Wet clippings fly off a mower's lugged drive wheel, and this guard keeps them off the covers. Datum: the axle line at the mower's middle plane; x outwards, angles about the axle from straight up, mm.
- Tyre: radius 126, from x 154 to 230, turning both ways; keep 2 clear.
- Cover from 20° ahead of the top to 70° behind it, over the tyre's middle.
- Body wall: x 149 at 46 above the axle, leaning inwards by 0.6° as it rises. It has two M4 clearance holes at radius 133, one 2° ahead of the top and one 51° behind.
- Loads: thrown grass and small stones, and brushing against shrubs.
- Nothing beyond x 260.
- Sun, frost and water jets; 3,000 a year for this side.

Shrubs will push this guard about, so it should bend and spring back. Polypropylene does that and sheds wet grass. It has to be a UV-stabilised impact copolymer, as the plain grade turns brittle in sun and frost. It is injection moulded with a 2.5 mm skin.

The skin is a drum of 144 mm outer radius, which leaves 15.5 mm over the tread. Towards the outside it curves down, and still clears the tyre's edge by about 8 mm. It ends at x 232.

All the support is at the body wall, so the skin overhangs by some 84 mm. Two hollow ribs run outwards across it, in line with the screws, and stiffen it without thick sections. Their sloping sides are thinner than the skin, 1.4 mm, which polypropylene still fills.

An upright flange about 3 mm thick lies against the leaning wall and takes the two M4 screws. At radius 133 the corners of a 7 mm nut still pass 3 mm outside the tread, so the nuts can sit on the wheel's side.

CAD program (CadQuery, mm):

```python
"""Mudguard left. The origin is the brief's datum, but the guard is drawn turned 26° forward about the axle, so that z runs through the middle of its arc; y points to the rear. AXLE_Z, REAR_SEAM and cover_side's z are heights above the ground."""

import math
import cadquery as cq

TUB_DRAFT = 0.6
CLEAR = {3: 3.4, 4: 4.5, 5: 5.5, 6: 6.6}
AXLE_Z = 126
REAR_PLAN = [(149, -62, 8), (149, 135, 8), (112, 161, 150), (66, 181, 40)]
REAR_SEAM = 172
GUARD_R, GUARD_TILT, GUARD_HALF, GUARD_X = 144, 26, 54, 232  # mudguard: radius, lean and half of its arc, outer edge
GUARD_RIBS, GUARD_SCREW_R = (-28, 25), 133


def tan(degrees):
    return math.tan(math.radians(degrees))


def polar(r, degrees):
    return r * math.cos(math.radians(degrees)), r * math.sin(math.radians(degrees))


def outline(points, by=0.0, z=0.0):
    """A wire from counterclockwise corners (x, y, radius), moved inward by so much."""
    spots = [cq.Vector(p[0], p[1], z) for p in points]
    arcs = []
    for k, spot in enumerate(spots):
        into = (spot - spots[k - 1]).normalized()
        away = (spots[(k + 1) % len(spots)] - spot).normalized()
        bend = math.atan2(into.cross(away).z, into.dot(away))
        left = cq.Vector(-into.y - away.y, into.x + away.x, 0).normalized()
        spot = spot + left * (by / math.cos(bend / 2))
        if len(points[k]) < 3:
            arcs.append((spot, None, spot))
            continue
        r = points[k][2] - math.copysign(by, bend * by)
        reach = r * abs(math.tan(bend / 2))
        middle = spot + left * math.copysign(r / math.cos(bend / 2) - r, bend)
        arcs.append((spot - into * reach, middle, spot + away * reach))
    edges = []
    for arc, following in zip(arcs, arcs[1:] + arcs[:1]):
        if arc[1] is not None:
            edges.append(cq.Edge.makeThreePointArc(*arc))
        edges.append(cq.Edge.makeLine(arc[2], following[0]))
    return cq.Wire.assembleEdges(edges)


def tower(points, z0, z1, draft, by=0.0):
    """An outline at z0, extruded to z1 and narrowing by the draft; its walls are planes and cones."""
    far = by + (z1 - z0) * tan(draft)
    return cq.Workplane(obj=cq.Solid.makeLoft([outline(points, by, z0), outline(points, far, z1)], True))


def along_y(points, half):
    """An outline in (x, z), extruded to both sides of y = 0."""
    return cq.Workplane("XZ").polyline(points).close().extrude(half, both=True)


def cover_side(z, by=0.0):
    """How far out the rear cover's side wall stands at height z."""
    return REAR_PLAN[0][0] - by - (z - REAR_SEAM) * tan(TUB_DRAFT)


def mudguard_body(by=0.0):
    """The mudguard's skin as a drum about the axle, with its two ribs."""
    profile = outline([
        (120, 0),
        (240, 0),
        (240, GUARD_R - 11 - by * 1.1),
        (212, GUARD_R - by, 50 - by),
        (120, GUARD_R - by),
    ])
    drum = cq.Workplane("XY").add(profile).toPending().revolve(360, (0, 0, 0), (1, 0, 0))

    rise, width, reach = 7, 15, 218
    crest = along_y([(120, 100), (120, GUARD_R + rise), (reach, GUARD_R + 1), (240, GUARD_R - 4), (240, 100)], 30)
    wedge = (
        cq.Workplane("YZ", origin=(120, 0, 0))
        .polyline([
            (-width / 2 - 5, GUARD_R - 7),
            (width / 2 + 5, GUARD_R - 7),
            (width / 2 - 6, GUARD_R + 9),
            (-width / 2 + 6, GUARD_R + 9),
        ])
        .close()
        .extrude(reach - by - 120)
        .intersect(crest)
    )

    width, reach = 19, 220
    pad = tower(
        [(120, -width / 2 - 6), (reach + 6, -width / 2 - 2, 7), (reach + 6, width / 2 + 2, 7), (120, width / 2 + 6)],
        GUARD_R - 10, GUARD_R + 2, 35, -4.2,
    )

    for angle, rib in zip(GUARD_RIBS, (wedge, pad)):
        drum = drum.union(rib.translate((0, 0, -by)).rotate((0, 0, 0), (1, 0, 0), -angle))
    return drum


tip = GUARD_R * math.sin(math.radians(GUARD_HALF))
plan = [(140, -tip + 23), (156, -tip + 23, 3), (160, -tip, 20), (GUARD_X, -tip, 36), (GUARD_X, tip, 34), (160, tip, 20), (156, tip - 23, 3), (140, tip - 23)]
wall = (
    along_y([(0, 0), (cover_side(0), 0), (cover_side(400), 400), (0, 400)], 300)
    .translate((0, 0, -AXLE_Z))
    .rotate((0, 0, 0), (1, 0, 0), GUARD_TILT)
)
flange = (
    along_y([(140, 60), (150.8, 60), (151.8, 160), (140, 160)], tip - 25)
    .intersect(mudguard_body(1))
    .cut(cq.Workplane("YZ", origin=(130, 0, 0)).circle(GUARD_SCREW_R - 7).extrude(40))
)
screws = (
    cq.Workplane("YZ", origin=(140, 0, 0))
    .pushPoints([polar(GUARD_SCREW_R, 90 - a) for a in GUARD_RIBS])
    .circle(CLEAR[4] / 2)
    .extrude(14)
)

result = (
    mudguard_body()
    .cut(mudguard_body(2.5))
    .union(flange)
    .intersect(tower(plan, 60, 160, TUB_DRAFT))
    .cut(wall)
    .cut(screws)
)
```
